Eyeglass temples need a front end that holds the hinge knuckle and forms the opening stop. Datum: the hinge axis, at mid-height; x outboard, y back.

- Hinge: a fork with two knuckles, 3 across, and a gap of 1.3 between them. The moving knuckle goes in that gap, rubs on both faces, and turns on a 1.4 screw through 88.5 degrees.
- Stop: the end piece's rear face lies at y = 0, centred on x = 2.6, 1.8 wide and 4.2 high.
- Temple: a flat tang, 1.4 thick and 3.2 high, centred on x = 2.6. It comes from behind, ends at y = 1.5 and is brazed in. The temple's shoulder is at y = 4.6.
- The head pushes the temple outward with 1.5 N, 97 behind the axis.
- It shows from the side as an ornament, gold in colour, and meets sweat.
- 200,000 a year, for both sides.

The body is 2.7 wide, 4.7 high and 4.5 long, slightly larger than the end piece, and its front face is the stop. Three rounded ribs make it an ornament. A socket 1.5 x 3.3 and 3 deep takes the tang with 0.05 for braze on each side; its side walls are 0.6, or 0.4 in the grooves between ribs.

The push makes 146 N mm, which the stop and pin carry as about 50 N, some 3 mm apart. Stainless 420 takes that easily in a knuckle 1.1 thick. Raised bosses of 0.1 bring it to 1.3 at the rubbing faces, so only a ring 2.3 across needs milling to size. Their sloped edges lead it into the fork. The hole is 1.45 for the screw.

A hollow of radius 1.7 clears the fork's barrel by 0.2 as it swings. The piece is metal injection moulded, with a slide for the socket. It is the same above and below, so it fits either side.

The model, in CadQuery:

```python
"""Collar. Around the hinge's axis: three ribs, a socket for the temple's tang, and the middle knuckle. With stock: the blank, as sintered."""

import math

import cadquery as cq

EYE_T = 1.8
BARREL_D, SWING_PLAY = 3, 0.2
KNUCKLE_T = 1.3
KNUCKLE_HOLE = 1.45
BOSS_D, BOSS_H, BOSS_LEAD = 2.3, 0.1, 0.3  # the middle knuckle's rubbing faces, with a ramp that leads it into the fork
COLLAR_L, COLLAR_T, COLLAR_H, COLLAR_R, RIBS, RIB_R = 4.5, 2.7, 4.7, 0.8, 3, 0.2
TANG_L, TANG_H, BRAZE_GAP = 3, 3.2, 0.05
HINGE_IN = BARREL_D / 2 + SWING_PLAY + EYE_T / 2
TEMPLE_T = 1.4
stock = 0

rib = COLLAR_L / RIBS
first = (
    cq.Workplane("XZ", origin=(HINGE_IN, 0, 0))
    .rect(COLLAR_T, COLLAR_H)
    .extrude(-rib)
    .edges("|Y")
    .fillet(COLLAR_R)
    .faces("<Y or >Y")
    .edges()
    .fillet(RIB_R)
)
collar = first
for k in range(1, RIBS):
    collar = collar.union(first.translate((0, k * rib, 0)))
collar = collar.cut(cq.Workplane("XY").circle(BARREL_D / 2 + SWING_PLAY).extrude(COLLAR_H / 2, both=True))

web_h = KNUCKLE_T / 2 - BOSS_H
barrel = cq.Workplane("XY").circle(BARREL_D / 2).extrude(web_h, both=True)
corner = BARREL_D / 2 * math.sqrt(0.5)
web = (
    cq.Workplane("XY")
    .polyline([(0, 0), (HINGE_IN, 0), (HINGE_IN, 2 * rib), (HINGE_IN - COLLAR_T / 2, 2 * rib), (-corner, corner)])
    .close()
    .extrude(web_h, both=True)
)
bosses = (
    cq.Workplane("XZ")
    .polyline([
        (0, -KNUCKLE_T / 2),
        (BOSS_D / 2, -KNUCKLE_T / 2),
        (BOSS_D / 2 + BOSS_LEAD, -web_h),
        (BOSS_D / 2 + BOSS_LEAD, web_h),
        (BOSS_D / 2, KNUCKLE_T / 2),
        (0, KNUCKLE_T / 2),
    ])
    .close()
    .revolve(360, (0, 0), (0, 1))
)
collar = collar.union(barrel.union(web).union(bosses))

if stock:
    collar = collar.union(cq.Workplane("XY").circle(BOSS_D / 2).extrude(KNUCKLE_T / 2 + stock, both=True))
else:
    collar = collar.cut(cq.Workplane("XY").circle(KNUCKLE_HOLE / 2).extrude(KNUCKLE_T / 2, both=True))

socket = cq.Workplane("XY", origin=(HINGE_IN, COLLAR_L, 0)).box(
    TEMPLE_T + 2 * BRAZE_GAP, 2 * TANG_L, TANG_H + 2 * BRAZE_GAP
)

result = collar.cut(socket)
```
